- Second gear of a spur pair in the side of a robot's wrist, on the way to the tool face. 300 a year.
- Shaft 15 mm, key 5 × 5. Datum: the face of the shaft's ball bearing; its inner ring is 19.2 across and its outer ring stands still.
- Key from 3 to 17; circlip groove from 19.
- Four fixed M4 screw heads stand 4 high round the bearing, on a 50 circle.
- Mate: 42 teeth, module 2, 78 mm away, teeth from 7 to 19.
- Oil-filled room: 80 mm round, lid at 26.8.
- 6.6 Nm at most, reversing; up to 4,530 rpm.
- Flanks can be hobbed here but not ground.

The mate and the 78 centre distance leave 36 teeth, 76 across the tips, with 2 to spare in the room.

Most of the shape comes from the bearing. The gear sits against its inner ring, so the first 1 mm of the hub is only 19 across and cannot rub the standing outer ring. The hub then grows to 30. That passes inside the four screw heads and leaves 5 of steel over the keyway. The teeth begin at 7, which is 3 above the heads.

The load is light: 6.6 Nm / 0.036 m = 183 N on 12 of face width. The speed is not: π × 0.072 m × 75.5 rev/s = 17 m/s. True teeth matter more than hard ones, so the steel is 42CrMo4, tempered first and hobbed last on the ground bore, with no quench to follow.

The model, in build123d:

```python
"""Side gear. The bearing's face, from which the brief counts, is z = 69 here; the gear stands on it toward +z."""

from collections import namedtuple
from math import acos, asin, atan2, cos, dist, pi, radians, sin, tan
from build123d import *

BACKLASH = 0.06  # comes off each tooth
KEYS = {12: (4, 4, 2.5), 15: (5, 5, 3), 19: (6, 6, 3.5), 30: (6, 4, 2.5), 32: (10, 8, 5), 55: (8, 7, 4)}  # DIN 6885: width, height, seat
CENTRE = (0, 0)
WAYS = {"+X": (1, 0, 0), "-X": (-1, 0, 0), "+Y": (0, 1, 0), "-Y": (0, -1, 0), "+Z": (0, 0, 1), "-Z": (0, 0, -1)}
Round = namedtuple("Round", "start outer bore edge", defaults=((), 0.5))  # outer and bore: steps (diameter, up to z)
Teeth = namedtuple("Teeth", "module count start end")


def face_at(way, level, at=CENTRE):
    origin = {"X": (level, *at), "Y": (at[0], level, at[1]), "Z": (*at, level)}[way[1]]
    return Plane(origin, x_dir=(0, 1, 0) if way[1] == "X" else (1, 0, 0), z_dir=WAYS[way])


def seen(way, belt):
    """The belt in the coordinates of a face that looks that way."""
    return [(u, -v, r) for u, v, r in belt[::-1]] if way in ("+Y", "-Z", "-X") else list(belt)


def rounded(*corners):
    """The belt of a polygon whose corners are (u, v) or (u, v, radius)."""
    belt = []
    for k, (u, v, *radius) in enumerate(corners):
        a, b = ((Vector(*corners[(k + step) % len(corners)][:2]) - Vector(u, v)).normalized() for step in (-1, 1))
        r, sine = sum(radius), b.cross(a).Z
        centre = Vector(u, v) + (a + b) * (r / abs(sine) if r else 0)
        belt.append((centre.X, centre.Y, r if sine > 0 else -r))
    return belt


def oblong(u0, u1, v0, v1, r=0):
    return rounded((u0, v0, r), (u1, v0, r), (u1, v1, r), (u0, v1, r))


def wraps(belt):
    """For each circle of a belt: where the belt meets it, the middle of the wrap, and where it leaves."""
    heads = [atan2(b[1] - a[1], b[0] - a[0]) - asin((b[2] - a[2]) / dist(a[:2], b[:2])) for a, b in zip(belt, belt[1:] + belt[:1])]
    out = []
    for k, (u, v, r) in enumerate(belt):
        turn = (heads[k] - heads[k - 1]) % (2 * pi) - (2 * pi if r < 0 else 0)
        out.append([(u + r * sin(heads[k - 1] + part * turn), v - r * cos(heads[k - 1] + part * turn)) for part in (0, 0.5, 1)])
    return out


def outline(belt, plane=Plane.XY):
    with BuildSketch(plane) as sketch:
        if len(belt) == 1:
            with Locations(belt[0][:2]):
                Circle(belt[0][2])
        else:
            points = wraps(belt)
            with BuildLine():
                for k, wrap in enumerate(points):
                    Line(points[k - 1][2], wrap[0])
                    if belt[k][2]:
                        ThreePointArc(*wrap)
            make_face()
    return sketch.sketch


def block(way, level, belt, height, mode=Mode.ADD):
    """A straight extrusion."""
    extrude(outline(seen(way, belt), face_at(way, level)), height, dir=WAYS[way], mode=mode)


def spin(axis, corners, at=CENTRE, mode=Mode.ADD):
    """A revolve of corners (radius, level) or (radius, level, fillet)."""
    plane = face_at("+" + axis, 0, at)
    section = outline(rounded(*corners), Plane(plane.origin, x_dir=plane.x_dir, z_dir=-plane.y_dir))
    revolve(section, Axis(plane.origin, plane.z_dir), mode=mode)


def stepped(start, steps, edge, side):
    """The corners (radius, z) of turned steps, outside (side 1) or inside (-1), with a chamfer on each free edge but a groove's."""
    corners, z0 = [], start
    for k, (d, z1) in enumerate(steps):
        ends = []
        for j, z, way in ((k - 1, z0, 1), (k + 1, z1, -1)):
            groove = 0 < j < len(steps) - 1 and steps[j][0] < min(steps[j - 1][0], steps[j + 1][0])
            free = not 0 <= j < len(steps) or side * (d - steps[j][0]) > 2 * edge + 0.5 and not groove
            ends.append([(d / 2 - side * edge, z), (d / 2, z + way * edge)][::way] if free and edge and d else [(d / 2, z)])
        corners, z0 = corners + ends[0] + ends[1], z1
    return corners


def lathe(shape, mode=Mode.ADD):
    bore = shape.bore or [(0, shape.outer[-1][1])]
    spin("Z", stepped(shape.start, shape.outer, shape.edge, 1) + stepped(shape.start, bore, shape.edge, -1)[::-1], mode=mode)


def keyway_size(bore):
    width, height, depth = KEYS[round(bore)]
    return width + bore - round(bore), round(bore) / 2 - depth + height + 0.3


def keyway(bore, z0, z1):
    width, reach = keyway_size(bore)
    block("+Z", z0, oblong(0, reach, -width / 2, width / 2), z1 - z0, Mode.SUBTRACT)


def half_tooth(module, pitch_r, r, backlash=BACKLASH):
    """Half the angle of a 20 degree involute tooth at radius r."""
    pressure, here = radians(20), acos(min(1, pitch_r * cos(radians(20)) / r))
    return (pi * module / 2 - backlash) / (2 * pitch_r) + (tan(pressure) - pressure) - (tan(here) - here)


def gear_outline(module, count, backlash=BACKLASH, tip=1.0):
    r = module * count / 2
    radii = [r + module * h for h in (-1.25, -0.6, 0, 0.5, tip)]
    flanks = [[(q * cos(a), q * sin(a)) for q in radii[::-side] for a in [2 * pi * k / count + side * half_tooth(module, r, q, backlash)]]
              for k in range(count) for side in (-1, 1)]
    with BuildSketch() as sketch:
        add(Face(Wire([edge for k, flank in enumerate(flanks) for edge in (Edge.make_line(flanks[k - 1][-1], flank[0]), Edge.make_spline([Vector(p) for p in flank]))])))
    return sketch.sketch


def tooth_gaps(teeth):
    wheel = gear_outline(teeth.module, teeth.count, tip=1.1)
    with BuildSketch(Plane.XY.offset(teeth.start)) as gaps:
        Circle(tip_d(teeth) / 2 + 2)
        add(wheel, mode=Mode.SUBTRACT)
    return gaps.sketch


def hob(teeth):
    extrude(tooth_gaps(teeth), teeth.end - teeth.start, dir=(0, 0, 1), mode=Mode.SUBTRACT)


def tip_d(teeth):
    return teeth.module * (teeth.count + 2)


CROSS_TEETH, SIDE_TEETH = Teeth(2, 42, 76, 88), Teeth(2, 36, 76, 88)
CROSS_GEAR, SIDE_GEAR = (Round(69, [(19, 70), (30, t.start), (tip_d(t), t.end)], [(15, t.end)], 0.4) for t in (CROSS_TEETH, SIDE_TEETH))


def keyway_end(blank):
    """In a blind bore it stops short of the floor, to leave room for the chips."""
    return blank.bore[0][1] - 7 * (len(blank.bore) > 1)


blank = SIDE_GEAR
teeth = SIDE_TEETH

with BuildPart() as gear:
    lathe(blank)
    hob(teeth)
    keyway(blank.bore[0][0], blank.start, keyway_end(blank))

result = gear.part
```
